The shaft of an upright coolant pump rises through the floor of an iron column. No bearing guides it there, so a bush must hold back leakage without touching it.

Heights are from the floor's underside round the bush's seat, positive upward.
- Seat: a 35 mm bore, 23 mm long, open at both ends. A 48 mm recess lies below it.
- Shaft: 27 mm stainless stem, 3,450 rpm. At full side load it bends 0.31 mm sideways at the seat.
- Impeller hub: 36 mm across, its top as near as 3.2 mm below zero.
- Pressure: up to 2.8 bar from below, almost none above.
- Water-based coolant up to 50 °C with chips; ten minutes dry at times.
- 3,000 a year.

The bush has to be close to the shaft but clear of it when it bends. A 27.9 mm bore leaves 0.45 mm a side round the 27 mm stem before the bush is pressed in. The press fit closes the bore by up to about 0.05 mm, which leaves about 0.42 mm a side. At full side load 0.11 mm of that remains for runout and misalignment; a 27.6 mm bore would leave less than 0.30 mm a side, and the stem would rub. Since nothing touches, a dry run does no harm.

It is turned from CuSn12 bar, which resists coolant and is softer than the stem, so a chance touch marks the bush first.

The outside is 35.06 mm, 0.06 mm tight in the seat. Its top end narrows by 0.5 mm a side over 1.5 mm, so it enters straight. The bush fills the seat's whole 23 mm, because a longer gap throttles more.

A collar of 40 x 2 mm stops it against the floor. Pressure pushes the same way, with at most 0.28 x π/4 x (40² - 27.9²) = 181 N, so it cannot drive the bush out. The collar stays 1.2 mm off the hub.

The model, in FreeCAD:

```python
"""Throttle bush."""

import FreeCAD as App
import Part
from FreeCAD import Vector

JOINT_Z = -210
BOSS_Z = -192
BUSH_Z, BUSH_D, BUSH_BORE, BUSH_TIGHT, COLLAR_D, COLLAR_T = JOINT_Z - 5, 35, 27.9, 0.06, 40, 2
BUSH_L = BOSS_Z - BUSH_Z

r, bore = (BUSH_D + BUSH_TIGHT) / 2, BUSH_BORE / 2

collar = Part.makeCylinder(COLLAR_D / 2, COLLAR_T, Vector(0, 0, -COLLAR_T))
body = Part.makeCylinder(r, BUSH_L - 1.5)
lead = Part.makeCone(r, r - 0.5, 1.5, Vector(0, 0, BUSH_L - 1.5))
hole = Part.makeCylinder(bore, BUSH_L + COLLAR_T + 2, Vector(0, 0, -COLLAR_T - 1))

result = collar.multiFuse([body, lead]).cut(hole).removeSplitter()
Part.show(result)
```
